A robot's tool is turned by a slotted, hardened slider, 18 mm wide, that pushes on a crank pin with up to 754 N. Design the roller between them. The 6 mm pin, a dowel ground to m6, spans a fork with 37 mm between its walls, and the slider works at the middle. Two dry bushes, 8 mm outside and 10 mm long, are to run on the pin. The pin circles 22 mm from the pivot, close round a housing whose rounded end has a radius of 15 mm. The roller only rocks back and forth, in dust and without regular greasing. 200 a year.

The housing leaves 22 - 15 = 7 mm from the pin's axis, so the roller must be under 14 mm thick. Ground shaft of 12.7 mm keeps 0.65 mm clear. It comes with a hard, smooth skin, so the running surface needs no further work.

The roller is 36.6 mm long and nearly fills the fork. It stays centred without spacers, with 0.4 mm of play. The length also puts a bush near each end, so the push is shared: 754 / (2 x 6 x 10) = 6.3 MPa on the bushes.

Between them the roller acts as a short beam. With an 8 mm bore its wall is 2.35 mm, and the slider's push bends it to only about 19 MPa.

The shaft is cut to length and its soft core bored to 8 mm H7 for the pressed bushes. Once pressed in, these can be as tight as 5.99 mm, and the pin can measure 6.012 mm, so a burnishing mandrel opens them last, until they run freely on the pin. The edges get a small 0.3 mm chamfer, and a film of oil protects the bare steel.

The part in FreeCAD (millimetres):

```python
"""Crank roller. Rolls in the yoke's hardened slot, on two dry bushes."""

import FreeCAD as App
import Part
from FreeCAD import Vector

CRANK_ROLLER = (12.7, 36.6)
CRANK_ROLLER_BORE = 8
CRANK_ROLLER_EDGE = 0.3


def both(size, middle=0):
    return (middle - size / 2, middle + size / 2)


def disc(d, z):
    return Part.makeCylinder(d / 2, z[1] - z[0], Vector(0, 0, z[0]))


roller = disc(CRANK_ROLLER[0], both(CRANK_ROLLER[1]))
roller = roller.cut(disc(CRANK_ROLLER_BORE, both(CRANK_ROLLER[1])))
rims = [e for e in roller.Edges if isinstance(e.Curve, Part.Circle)]
roller = roller.makeChamfer(CRANK_ROLLER_EDGE, rims)

result = roller
Part.show(result)
```
